A clear dome covers a satellite receiver on the deck of an unmanned boat, and spray and green water must stay out from under it. The seal between them is yours. The dome's flat underside runs from 112 to 146 mm in diameter. Four M4 screws on a 132 mm circle, at 45 degrees to the boat's centre line, pass through steel spacers 6 mm in diameter, which hold dome and painted plywood deck exactly 2 mm apart. The seal sits in sun and salt water, and has to survive the dome's removal for service. We build two boats a year with one dome each.

With the gap fixed at 2 mm by the spacers, the free choice is how much to squeeze. I use closed-cell EPDM foam, which takes up no water and stands sunlight, in 3 mm sheet. The spacers then leave it two thirds of its thickness, enough to follow an uneven painted deck without loading the dome's flange.

The ring uses the whole flat, 112 to 146 mm. Its four holes are 6 mm, to fit round the spacers and not just the screws; otherwise foam would be trapped under the stops. Inside each hole 7 mm of foam still runs on unbroken, so water that creeps in along a screw is kept from the receiver. A laser cuts it flat from sheet, with no die to make.

The part in build123d (millimetres):

```python
"""Dome gasket."""

import math
from build123d import *

GASKET_T, GASKET_GAP = 3, 2  # closed-cell EPDM foam, drawn as cut; its stops leave it two thirds of its thickness
GASKET_STOP = (4.2, 6, GASKET_GAP)
DOME_X, DOME_R, DOME_T, DOME_FLANGE_R, DOME_SCREW_R = -382, 58, 2, 73, 66


def polar(radius, angle):
    return radius * math.cos(math.radians(angle)), radius * math.sin(math.radians(angle))


DOME_SCREWS = [(DOME_X + x, y) for x, y in (polar(DOME_SCREW_R, 45 + 90 * k) for k in range(4))]

with BuildPart() as gasket:
    with BuildSketch():
        Circle(DOME_FLANGE_R)
        Circle(DOME_R - DOME_T, mode=Mode.SUBTRACT)
        with Locations(*[(x - DOME_X, y) for x, y in DOME_SCREWS]):
            Circle(GASKET_STOP[1] / 2, mode=Mode.SUBTRACT)
    extrude(amount=GASKET_T)

result = gasket.part
```
